Six pins a die, 72 a year, keep a sprung stripper plate in line with the punches above it and the die below. Depths are from the top of the 30 mm punch plate that holds the pin, in a 16 mm bore counterbored 20 x 5 and covered by a flat hard plate. When the stripper first lands on the strip, its bronze bush lies from 65 to 105 and a second bush in the die from 112 to 152; both have 16 mm bores. The pin must already be in the lower bush at that moment. The upper half then comes down another 25 mm, and four of the lower bushes stand on a plate with only a vent hole. Play should stay under 0.05 mm, and the bushes get little oil.

The lower bush sets both ends of the length. At 122 mm the pin is 10 mm into it as the stripper lands, 7 of them at full diameter. After another 25 mm the tip is at 147, and 5 mm remain above the plate that closes the bush.

The running part is ground to 15.97, for 0.03 mm of play in the bores. A 3 mm taper to 14 at the tip finds the lower bush.

In the punch plate the pin is 16.015, pressed in by 0.015. A head of 19 x 5 fills the counterbore's depth under the hard plate, so the pin is held both ways even if the press fit loosens.

Hardened O1 at 58 HRC runs well against bronze and leaves the wear to the bush, which is the easier piece to replace. The pin is turned, hardened and ground, with a run-out under the head. The run-out is turned to 15.4 mm right up to the head, and meets the press diameter 1.7 mm below it, which gives the wheel room to stop. A groove that started only 0.29 mm below the head would leave a narrow collar in the corner, where the wheel cannot finish it; left over size, the collar would keep the head off its seat. A 0.2 mm radius in the corner makes the pin less likely to crack there in hardening, and stays clear of the bore's edge.

CAD program (CadQuery, mm):

```python
"""Guide pin."""

import math

import cadquery as cq

FIT, PRESS = 0.03, 0.015  # play in the bushes; interference in the punch plate
RELIEF, RELIEF_R, ROOT_R = 0.3, 1, 0.2  # run-outs at ground shoulders; the radius in their corner
BASE_T = 40
PARALLEL_H = 120
LOWER_T = 60
DAYLIGHT = 190
Z_PARALLEL = BASE_T + PARALLEL_H
Z_LOWER = Z_PARALLEL + LOWER_T
Z_UPPER = Z_LOWER + DAYLIGHT
DIE_BACKING_T = 18
DIE_T = 42
PUNCH_PLATE_T = 30
PUNCH_BACKING_T = 20
FACE_H = DIE_BACKING_T + DIE_T
Z_FACE = Z_LOWER + FACE_H
Z_HEADS = Z_UPPER - PUNCH_BACKING_T
PIN_D, PIN_L, HEAD_T, HEAD_RIM = 16, Z_HEADS - Z_FACE + 12, 5, 3  # HEAD_RIM: the head's diameter over the pin's
PIN_SHANK = [((PIN_D + PRESS) / 2, PUNCH_PLATE_T), ((PIN_D - FIT) / 2, PUNCH_PLATE_T), ((PIN_D - FIT) / 2, PIN_L - 3), (PIN_D / 2 - 1, PIN_L)]

d = PIN_D
shank = PIN_SHANK

head = (d + HEAD_RIM) / 2
neck = shank[0][0]
relief_z = -HEAD_T - RELIEF_R  # the run-out's floor reaches from the head to here
relief_rise = math.sqrt(RELIEF_R**2 - (RELIEF_R - RELIEF) ** 2)  # length over which it then rises to the shank's surface

result = (
    cq.Workplane("XZ")
    .lineTo(head, 0)
    .lineTo(head, -HEAD_T)
    .lineTo(neck - RELIEF + ROOT_R, -HEAD_T)
    .tangentArcPoint((-ROOT_R, -ROOT_R))
    .lineTo(neck - RELIEF, relief_z)
    .tangentArcPoint((RELIEF, -relief_rise))
    .polyline([(r, -depth) for r, depth in shank], includeCurrent=True)
    .lineTo(0, -PIN_L)
    .close()
    .revolve(360, (0, 0), (0, 1))
)
```
